In a snap switch, two small springs throw a live contact bridge back and forth by 0.5 mm. Design the insulating piece that joins springs to bridge. Datum: the switch's axis at the bridge's mid-plane; x across, z up.

- Operating pin: 3 square, on the axis, sliding through along it.
- Springs: strip 5 wide and 0.1 thick, centred on z = 0. Their outer ends stand at x = ±4.44, push outward with up to 2.2 N each and must rock freely by some 20° each way. They are put in from above.
- Bridge: an arch 0.5 thick, legs 10.8 apart inside, underside at z = 2.65, legs down to z = -2. It is pressed on from above, with barbs of 0.15 on its inner edges.
- Case: a pocket 10.3 wide and 3.8 long, travel included, with its floor at z = -3.8. Above z = -2.2 there is room to x = ±9.6.

Contacts are dry: no grease. 200,000 a year.

The pin runs through the middle, so the piece is a U: a sled below it and a cheek on each side. The springs push the cheeks apart with 2.2 N each, and the bridge's legs back them from outside.

Inside each cheek is a 90° notch with its root at x = 4.5. A spring's end rocks in it without a hinge. The notches are open at the top, so the springs slide down them, and the sled lies 0.15 mm below their edges.

Outside, each cheek has a slot 0.42 mm wide for the 0.5 mm bridge, with its floor at 5.44 mm against the leg's 5.4 mm. The bridge is gripped on its faces and its barbs dig in. About 0.9 mm of wall stays between notch and slot.

The sled is 10 x 3 x 1 mm and clears the pocket by 0.15 mm a side.

Glass-filled nylon, flame-retardant, is stiff and tough enough for the barbs. The mould parts at the shoulders, and both notches and slots draw upward.

The part in CadQuery (millimetres):

```python
"""Carrier. A sled under the pin with two cheeks: notches inside for the snap springs, slots outside for the bridge.

The brief's datum lies at x = 0, y = 5.25, z = 10.2 here; y runs along the switch's axis.
"""

import cadquery as cq

SLIM_DRAFT = 0.6
RUNNING = 0.15  # a side, where moulded pieces guide
FAR = 60  # reaches past the part
AXIS_Z = 10.2  # the switch's axis above its mounting face
CONTACT_H = 0.8
BRIDGE_Z = (-2, 4.1)
BRIDGE_T = 0.5
ARCH_X, ARCH_Z, ARCH_R = 5.4, 2.65, 0.3  # it straddles the carrier, and its barbs dig into the slots there
NC_FACE = 3.4
BRIDGE_Y = NC_FACE + 2 * CONTACT_H + BRIDGE_T / 2
CARRIER_VEE = 4.5
VEE_DEPTH = 0.5
CARRIER_X, CARRIER_L, SLED_X, SLED_T = 5.8, 3, 5, 1
LEAF_W = 5
LEAF_Z = AXIS_Z - LEAF_W / 2 - RUNNING  # the carrier's floor
SHOULDER_Z = AXIS_Z + BRIDGE_Z[0]
SLOT_GRIP = 0.04


def block(x, y, z, draft=SLIM_DRAFT):
    """A block between two x and two y at the first z; it narrows toward the second."""
    plane = cq.Plane((sum(x) / 2, sum(y) / 2, z[0]), (1, 0, 0), (0, 0, z[1] - z[0]))
    return (
        cq.Workplane(plane)
        .rect(abs(x[1] - x[0]), abs(y[1] - y[0]))
        .extrude(abs(z[1] - z[0]), taper=draft)
    )


def about(half, middle=0):
    return middle - half, middle + half


y, top = about(CARRIER_L / 2, BRIDGE_Y), AXIS_Z + ARCH_Z

vee = cq.Workplane("XY", origin=(0, BRIDGE_Y, LEAF_Z)).polygon(4, 2 * CARRIER_VEE).extrude(FAR)

middle = cq.Workplane("XZ", origin=(0, BRIDGE_Y, 0))
arch = middle.rect(2 * (ARCH_X + SLOT_GRIP), 2 * top).extrude(BRIDGE_T, both=True).edges("|Y").fillet(ARCH_R)
slots = middle.rect(FAR, FAR).extrude(BRIDGE_T / 2 - SLOT_GRIP, both=True).cut(arch)

carrier = (
    block(about(SLED_X), y, (SHOULDER_Z, LEAF_Z - SLED_T))
    .union(block(about(CARRIER_X), y, (SHOULDER_Z, top)))
    .cut(block(about(CARRIER_VEE - VEE_DEPTH), about(FAR), (top, LEAF_Z)))
    .cut(vee)
    .cut(slots)
)

result = carrier
```
